The front half of a small pneumatic vane actuator's housing. It bolts to the machine and carries one end of the shaft. Heights run forward from the joint with the rear half.
- Machine: face at 14.5, pilot 14 h9 standing 4.5 proud, three M4 on a 36 circle at 0, 120 and 240 degrees, 7 deep.
- Vane cavity: 28 bore, end wall at 9.5, corner radius 1.5. Rubber seals on the vane and on a fixed stopper press on its walls; their crown fills a lead-in 0.3 deep and 1 long at each half's mouth.
- Shaft seal: 10.2 across, from 9.5 to 12. Bearing 10 × 3, from 12 to 15, entering from the cavity, 173 N radial. Shaft: 6.
- Rear half: rim 38 inside, 1 high, round this half. A film of anaerobic flange sealant between the joint faces. Three M4 screws reach 8 in, on the 36 circle at 60, 180 and 300 degrees.
- Two 3 mm pins at radius 10, ±95 degrees, held fast 3.5 beyond the end wall.
- No leak between chambers; proof 1.05 MPa.
- Room: 50 across.
- 5,000 a year.

At 5,000 a year a die casting in A380 pays; turning, drilling and tapping finish it. Outside it is 42 mm.

The joint face runs flat from the bore's mouth, with 1.7 mm of land inside each screw thread. A spigot of 37.97 mm centres the rear half. The rims outside it stay 0.05 mm apart, so the clamping stays on the land. The bore's mouth opens by 0.3 mm over 1 mm to let the rubber in.

The bearing passes through the wider seal space to a 9.998 mm seat. The seat's corner radius is 0.1 mm, so the ring reaches its shoulder. A recess 8.6 mm across and 0.2 deep behind it keeps the turning inner ring off the metal.

The body-screw threads run right through; the mounting threads are blind and stop short of the joint. The pins are pressed into flat-bottomed 2.99 mm holes, whose floors set their depth.

The part in CadQuery (millimetres):

```python
"""Front body."""

import cadquery as cq
from math import cos, radians, sin, tan

M4_D, M4_PITCH = 4, 0.7
LEAD_IN = 0.3  # usual chamfer at the mouth of a bore or thread
TAP_ROOM = 1.6  # pitches of drilled hole under a tap
DRILL_POINT = 140
BODY_D, BODY_L, SEAM_FROM_REAR = 42, 29, 15.5
HALF_L = BODY_L / 2  # the joint face lies in the middle, inside the rear half's rim
RIM_CHAMFER, SEAM_CHAMFER = 0.5, 0.2
PILOT_D = 13.98
PILOT_H = 4.5
BOSS_ROOT_R = 0.4
SHAFT_HOLE_D = 6.4
BOLT_R = 18
BODY_SCREW_ANGLES = (60, 180, 300)
MOUNT_ANGLES = (0, 120, 240)
FRONT_THREAD_L = 7
BORE_D, BORE_L, BORE_CORNER_R = 28, 19, 1.5  # vane cavity
MOUTH_L = 1  # each bore's lead-in; the two form a shallow vee, which a crown on both chamber seals fills
REGISTER_D, REGISTER_PLAY, SEAM_GAP = 38, 0.03, 0.05
REGISTER_H = SEAM_FROM_REAR - HALF_L
GLAND_D, GLAND_L = 10.2, 2  # the bearing passes through it without touching
BACKUP_T = 0.5
BEARING_W = 3
SEAT_D = 9.998
SEAT_CORNER_R = 0.1  # no larger than the bearing's corner, so that the outer ring reaches its shoulder
RELIEF_D, RELIEF_L = 8.6, 0.2
BACKUP_Z = BORE_L / 2 + GLAND_L
BEARING_Z = BACKUP_Z + BACKUP_T
SEAT_Z = BEARING_Z + BEARING_W
FRONT_SHAFT_L = 20
SHAFT_FRONT_Z = HALF_L + FRONT_SHAFT_L
PIN_L = 26
PIN_R = 10
PIN_ANGLE = 95
PIN_ANGLES = (PIN_ANGLE, -PIN_ANGLE)
PIN_HOLE_D, PIN_HOLE_L = 2.99, (PIN_L - BORE_L) / 2  # in front the pins are pressed down to the floor of reamed holes 3 N7


def point_h(d, angle=DRILL_POINT):
    return d / 2 / tan(radians(angle / 2))


def polar(r, angle):
    return r * cos(radians(angle)), r * sin(radians(angle))


def turned(*points):
    """A round piece from its (r, z) outline."""
    return cq.Workplane("XZ").polyline(points).close().revolve(360, (0, 0, 0), (0, 1, 0))


def flat_bottomed(d, depth):
    """A reamed hole up from z = 0 with a lead-in and a flat floor."""
    return turned((0, 0), (d / 2 + LEAD_IN, 0), (d / 2, LEAD_IN), (d / 2, depth), (0, depth))


def tapped(d, pitch, depth):
    """A blind tapped hole down from z = 0."""
    core_d = d - pitch
    drill_l = depth + TAP_ROOM * pitch
    return turned(
        (0, 0),
        (d / 2 + LEAD_IN, 0),
        (d / 2, -LEAD_IN),
        (d / 2, -depth),
        (core_d / 2, -depth),
        (core_d / 2, -drill_l),
        (0, -drill_l - point_h(core_d)),
    )


def cavity():
    """Half of the vane cavity with gland, bearing seat and shaft hole."""
    bore, wall, gland, seat, through = BORE_D / 2, BORE_L / 2, GLAND_D / 2, SEAT_D / 2, SHAFT_FRONT_Z
    return (
        cq.Workplane("XZ")
        .moveTo(0, 0)
        .lineTo(bore + LEAD_IN, 0)
        .lineTo(bore, MOUTH_L)
        .lineTo(bore, wall - BORE_CORNER_R)
        .tangentArcPoint((bore - BORE_CORNER_R, wall), relative=False)
        .lineTo(gland + LEAD_IN, wall)
        .lineTo(gland, wall + 2 * LEAD_IN)
        .lineTo(gland, BEARING_Z)
        .lineTo(seat, BEARING_Z + LEAD_IN)
        .lineTo(seat, SEAT_Z - SEAT_CORNER_R)
        .tangentArcPoint((seat - SEAT_CORNER_R, SEAT_Z), relative=False)
        .lineTo(RELIEF_D / 2, SEAT_Z)
        .lineTo(RELIEF_D / 2, SEAT_Z + RELIEF_L)
        .lineTo(SHAFT_HOLE_D / 2, SEAT_Z + RELIEF_L)
        .lineTo(SHAFT_HOLE_D / 2, through)
        .lineTo(0, through)
        .close()
        .revolve(360, (0, 0, 0), (0, 1, 0))
    )


def outside(boss_d, boss_h):
    """The turned body half from the joint face, with its spigot, to its boss."""
    r, boss, top = BODY_D / 2, boss_d / 2, HALF_L + boss_h
    spigot, seam = (REGISTER_D - REGISTER_PLAY) / 2, REGISTER_H + SEAM_GAP
    return (
        cq.Workplane("XZ")
        .moveTo(0, 0)
        .lineTo(spigot - LEAD_IN, 0)
        .lineTo(spigot, LEAD_IN)
        .lineTo(spigot, seam)
        .lineTo(r - SEAM_CHAMFER, seam)
        .lineTo(r, seam + SEAM_CHAMFER)
        .lineTo(r, HALF_L - RIM_CHAMFER)
        .lineTo(r - RIM_CHAMFER, HALF_L)
        .lineTo(boss + BOSS_ROOT_R, HALF_L)
        .tangentArcPoint((boss, HALF_L + BOSS_ROOT_R), relative=False)
        .lineTo(boss, top - LEAD_IN)
        .lineTo(boss - LEAD_IN, top)
        .lineTo(0, top)
        .close()
        .revolve(360, (0, 0, 0), (0, 1, 0))
    )


body = (
    outside(PILOT_D, PILOT_H)
    .cut(cavity())
    .copyWorkplane(cq.Workplane("XY", origin=(0, 0, HALF_L)))
    .pushPoints([polar(BOLT_R, a) for a in BODY_SCREW_ANGLES])
    .cskHole(M4_D, M4_D + 2 * LEAD_IN, 90)
)
for angle in MOUNT_ANGLES:
    body = body.cut(tapped(M4_D, M4_PITCH, FRONT_THREAD_L).translate((*polar(BOLT_R, angle), HALF_L)))
for angle in PIN_ANGLES:
    body = body.cut(flat_bottomed(PIN_HOLE_D, PIN_HOLE_L).translate((*polar(PIN_R, angle), BORE_L / 2)))

result = body
```
